- Keeps dust and fingers out of the belt drive on the side of a robot's shoulder, and comes off for belt changes.
- Datum: joint axis on the shoulder's flat side; x rearward, y up, heights from the face.
- On the axis stands a bearing cap, 134 mm across and 12 mm high, with three M4 threads in its top on a 114 mm circle at 30°, 150° and 270°.
- One more M4 thread in the face at (222, −110).
- The motor's mounting plate lies along a line 30° below rearward, reaching 213 mm from the axis and 59 mm to either side. The pulleys end 33 mm up.
- A cable bundle 22 mm thick arches over to the axis, its middle 51 mm up.
- The shoulder's bottom edge is at y −138.
- Foam 1.5 mm thick seals the joint.
- 40 a year.

The cables, not the belt, set the height: 51 + 11 = 62 mm. The cover is 66 mm deep with a 3 mm skin, so its roof clears them by about 1 mm.

In plan it follows what lies beneath. A radius of 88 mm goes round the bearing cap, and the outline tapers to a 26 mm radius beyond the motor's plate. The lower edge runs level at y −134, just above the shoulder's own edge.

It is a large, light shell needed 40 times a year, so it is printed in PA12 powder and painted. Sides lean by 3° and the top edge is rounded by 16 mm.

Three hollow posts reach down to the bearing cap and a fourth to the face. Each is counterbored to 4 mm above its foot, so short M4 screws do and the roof isn't squeezed. The rim stops 1 mm above the face, which presses the foam from 1.5 to 1 mm.

The part in FreeCAD (millimetres):

```python
"""Shoulder cover."""

import math
import FreeCAD as App
import Part
from FreeCAD import Vector

SKIN = 3  # printed covers
GASKET_GAP = 1
CLEAR = {3: 3.4, 4: 4.5, 5: 5.5, 6: 6.6, 8: 9, 10: 11, 12: 13.5}
COUNTERBORE = {3: 6, 4: 7.5, 5: 10, 6: 11, 8: 15, 12: 22}


def polar(radius, angle):
    return radius * math.cos(math.radians(angle)), radius * math.sin(math.radians(angle))


def circle_of(pcd, count, first=0):
    return [polar(pcd / 2, first + k * 360 / count) for k in range(count)]


B61816_WIDTH = 10
BEARING_LIP = 2
SHOULDER_COVER = [(0, 0, 88), (22, -108, 26), (230, -108, 26)]
SHOULDER_COVER_DEPTH, SHOULDER_COVER_PCD, SHOULDER_COVER_TAIL = 66, 114, (222, -110)


def outline(circles, inset=0, z=0):
    """Arcs (x, y, radius) joined by tangents, anticlockwise."""
    rounds = [(Vector(x, y, z), r - inset) for x, y, r in circles]
    normals = []
    for (a, ra), (b, rb) in zip(rounds, rounds[1:] + rounds[:1]):
        along = b - a
        normals.append(math.degrees(math.atan2(along.y, along.x) - math.acos((ra - rb) / along.Length)))

    def on_round(k, angle):
        centre, radius = rounds[k]
        return centre + Vector(*polar(radius, angle), 0)

    edges = []
    for k, normal in enumerate(normals):
        following = (k + 1) % len(rounds)
        turn = (normals[following] - normal) % 360
        start, end = on_round(k, normal), on_round(following, normal)
        middle = on_round(following, normal + turn / 2)
        onward = on_round(following, normals[following])
        edges.append(Part.LineSegment(start, end).toShape())
        edges.append(Part.Arc(end, middle, onward).toShape())
    return Part.Wire(edges)


def boss(circles, height, edge, draft, inset=0):
    """An outline raised with draft, its top edge rounded."""
    lean = height * math.tan(math.radians(draft))
    raised = Part.makeLoft([outline(circles, inset), outline(circles, inset + lean, height)], True, True)
    top_edges = [e for e in raised.Edges if e.CenterOfMass.z > height - 0.01]
    return raised.makeFillet(edge, top_edges)


def screw_posts(part, points, foot, top, d=4):
    """Posts inside a cover, counterbored down to 4 above their foot."""
    spots = [Vector(x, y, foot) for x, y in points]
    posts = [Part.makeCylinder(COUNTERBORE[d] / 2 + 2.5, top - foot - 1, spot) for spot in spots]
    part = part.multiFuse(posts).removeSplitter()
    for spot in spots:
        part = part.cut(Part.makeCylinder(CLEAR[d] / 2, top - foot, spot))
        part = part.cut(Part.makeCylinder(COUNTERBORE[d] / 2 + 0.5, top - foot + 20, spot + Vector(0, 0, 4)))
    return part


cover = boss(SHOULDER_COVER, SHOULDER_COVER_DEPTH, 16, draft=3)
cover = cover.cut(boss(SHOULDER_COVER, SHOULDER_COVER_DEPTH - SKIN, 16 - SKIN, draft=3, inset=SKIN))
cover = cover.cut(Part.makeBox(400, 300, 10 + GASKET_GAP, Vector(-100, -170, -10)))
cover = screw_posts(cover, circle_of(SHOULDER_COVER_PCD, 3, 30), B61816_WIDTH + BEARING_LIP, SHOULDER_COVER_DEPTH)
cover = screw_posts(cover, [SHOULDER_COVER_TAIL], 0, SHOULDER_COVER_DEPTH - 1)

result = cover.removeSplitter()
Part.show(result)
```
